- Carries the connections at the back of a benchtop instrument and closes a window in its plastic cover.
- Datum: middle of the chassis' top, seen from behind; x right, z up along the panel.
- Chassis: M3 threads at x = -95, 0 and 95, about 14 in front of the panel's outer face.
- The cover's rear wall leans forward by 1° and lies on the outer face. Its window is 176 wide and reaches up to 117. Cover screws, M3: (±100,20) and (±100,106).
- Fan, 60 mm, M3 on 50 mm centres: (-55,84). Its lead comes back in near (-15,104), with a plug that passes 12 mm.
- Mains inlet: cut-out 28 x 48 at (62,81), M3 screws 20 to each side.
- Ethernet jack, 16 x 13.5: (22,90.3).
- Protective earth: M4 stud at (95,34), bonded to panel and chassis.
- Plugs are pushed in with up to 60 N.
- 1,500 a year.

Protective earth asks for metal with a sure contact, and ten M3 threads are needed in thin sheet. Galvanised steel, 2 mm thick, takes clinched nuts and an M4 stud well. It is laser-cut, bent once and painted, with foot and earth point masked so that they stay bare.

The panel is 212 mm wide and 121 high, so it overlaps the cover's window by 18 mm at each side and 4 at the top. A 20 mm foot takes the three chassis screws. The bend is 91°, which lays the panel flat on the leaning cover.

A 60 N push at the mains inlet, 81 mm up, bends the sheet at its foot with 60 x 81 x 6 / (212 x 2²) = 34 MPa, even without help from the cover's screws.

The fan blows through a 56 mm hole, the jack has 0.5 mm of room all round, and a 12 mm hole passes the fan's plug before a grommet closes it.

CAD program (build123d, mm):

```python
"""Rear panel, where it stands in the instrument: x to the left seen from behind, y from the front to the rear, z up from the bench.

The chassis' top is at z = 16, so heights here are 16 more than in the brief. Points on the panel's face have x to the right, as in the brief.
"""

import math
from collections import namedtuple
from build123d import *

WALL = 3
RIM_Z = 26  # the cover's lower edge
REAR_Y, REAR_LEAN = 385, 1  # the rear wall at the rim, and its draft
REAR_SCREWS = [(s * 100, z) for s in (-1, 1) for z in (36, 122)]
DOWN = (0, 0, -1)
SIDES = (-1, 1)
CLEAR = {2: 2.4, 2.5: 2.9, 3: 3.4, 4: 4.5, 5: 5.5}  # ISO 273 medium
PITCH = {2: 0.4, 2.5: 0.45, 3: 0.5, 4: 0.7, 5: 0.8, 8: 1.25}  # ISO 261 coarse
CSK = 2.24  # ISO 10642 head, in diameters
CHASSIS_Z, CHASSIS_T = 12, 4
FLOOR_Z = CHASSIS_Z + CHASSIS_T
LEAD_IN = (0.35, 30)  # at the mouth of each cylinder: width and angle
BOARD_T = 1.6
BOARD_Z = 98
BACK_T, BACK_HALF, BACK_TOP, BACK_FOOT, BACK_SCREWS = 2, 106, 137, 20, [(x, 368) for x in (-95, 0, 95)]
EXHAUST = (-55, 100)
EXHAUST_W = 60
EXHAUST_HOLES = 50
GROMMET = (EXHAUST[0] + EXHAUST_W / 2 + 10, 120)
GROMMET_HOLE = 12
MAINS, MAINS_CUT, MAINS_EARS = (62, 97), (28, 48), 20  # IEC 60320 C14 with switch and fuses
JACK_X, JACK = -22, (16, 21, 13.5)  # RJ45
EARTH_STUD, CLINCH_HOLE = (95, 50), 4.2  # for self-clinching nuts M3


def rod(d, start, way, length, taper=0):
    """A cylinder, or with taper (degrees) a cone that narrows along its way."""
    plane = Plane(start, z_dir=way)
    if taper:
        return Solid.make_cone(d / 2, d / 2 - length * math.tan(math.radians(taper)), length, plane)
    return Solid.make_cylinder(d / 2, length, plane)


def outline(corners, r=0):
    """A face from corners (u, v) or (u, v, radius)."""
    face = Face(Wire.make_polygon([c[:2] for c in corners]))
    for c in corners:
        if radius := (c[2] if len(c) > 2 else r):
            face = face.fillet_2d(radius, [face.vertices().sort_by_distance(c[:2])[0]])
    return face if face.normal_at().Z > 0 else -face


def oblong(u0, u1, v0, v1, r=0):
    return outline([(u0, v0), (u1, v0), (u1, v1), (u0, v1)], r)


def disc(d, at=(0, 0)):
    return Face(Wire.make_circle(d / 2, Plane((*at, 0))))


def prism(face, start, end, plane=Plane.XY):
    """A face of that plane, drawn out between two distances along its normal."""
    return Solid.extrude(face.moved(plane.offset(start).location), plane.z_dir * (end - start))


Bore = namedtuple("Bore", "kind d at way depth through deep", defaults=(False, 0))


def bore_room(hole):
    start = Vector(hole.at)
    if hole.kind == "sink":
        cone = rod(CSK * hole.d + 2, start - Vector(hole.way), hole.way, (CSK * hole.d - CLEAR[hole.d]) / 2 + 1, 45)
        return cone + rod(CLEAR[hole.d], start, hole.way, hole.depth)
    room = rod(hole.d, start, hole.way, hole.depth)
    if hole.kind == "cylinder":
        width, angle = LEAD_IN
        return room + rod(hole.d + 2 * width, start, hole.way, width / math.tan(math.radians(angle)), angle)
    if hole.kind == "ream" and hole.deep:
        return room + Solid.make_cone(hole.d / 2, 0, hole.deep - hole.depth, Plane(start + Vector(hole.way) * hole.depth, z_dir=hole.way))
    if hole.kind == "tap" and not hole.through:
        return room + rod(hole.d - PITCH[hole.d], start, hole.way, hole.deep or hole.depth + 3 * PITCH[hole.d])
    return room


def drill(holes):
    """Takes the holes out of the part in hand."""
    if holes:
        add([bore_room(hole) for hole in holes], mode=Mode.SUBTRACT)


def rear_y(z):
    return REAR_Y - (z - RIM_Z) * math.tan(math.radians(REAR_LEAN))


REAR = Plane((0, rear_y(0), 0), x_dir=(-1, 0, 0), z_dir=(0, 1, math.tan(math.radians(REAR_LEAN))))  # the rear wall, seen from behind


def plain(size, points, thickness, kind="drill"):
    return [Bore(kind, CLEAR[size] if kind == "drill" else size, (*p, thickness), DOWN, thickness, True) for p in points]


def about(centre, points):
    return [(centre[0] + x, centre[1] + y) for x, y in points]


BACK_FACE = REAR.offset(-WALL)  # the rear panel's outer face
EXHAUST_SCREWS = about(EXHAUST, [(a * EXHAUST_HOLES / 2, b * EXHAUST_HOLES / 2) for a in SIDES for b in SIDES])
MAINS_SCREWS = about(MAINS, [(s * MAINS_EARS, 0) for s in SIDES])
BACK_NUTS = REAR_SCREWS + EXHAUST_SCREWS + MAINS_SCREWS


def back_windows():
    jack = oblong(-JACK_X - JACK[0] / 2 - 0.5, -JACK_X + JACK[0] / 2 + 0.5, BOARD_Z + BOARD_T - 0.5, BOARD_Z + BOARD_T + JACK[2] + 0.5, 0.5)
    mains = oblong(-MAINS_CUT[0] / 2, MAINS_CUT[0] / 2, -MAINS_CUT[1] / 2, MAINS_CUT[1] / 2, 1).moved(Pos(*MAINS))
    return [jack, mains, disc(EXHAUST_W - 4, EXHAUST), disc(GROMMET_HOLE, GROMMET), disc(4, EARTH_STUD), *(disc(CLINCH_HOLE, p) for p in BACK_NUTS)]


def side(inset):
    y = lambda z: rear_y(z) - (WALL + inset) / math.cos(math.radians(REAR_LEAN))
    return [(y(FLOOR_Z) + inset - BACK_FOOT, FLOOR_Z + inset), (y(FLOOR_Z + inset), FLOOR_Z + inset, 2 * BACK_T - inset), (y(BACK_TOP), BACK_TOP)]
with BuildPart() as panel:
    add(prism(outline(side(0) + side(BACK_T)[::-1]), -BACK_HALF, BACK_HALF, Plane.YZ))
    add([prism(w, 1, -BACK_T - 1, BACK_FACE) for w in back_windows()], mode=Mode.SUBTRACT)
    drill(plain(3, BACK_SCREWS, FLOOR_Z + BACK_T))

result = panel.part
```
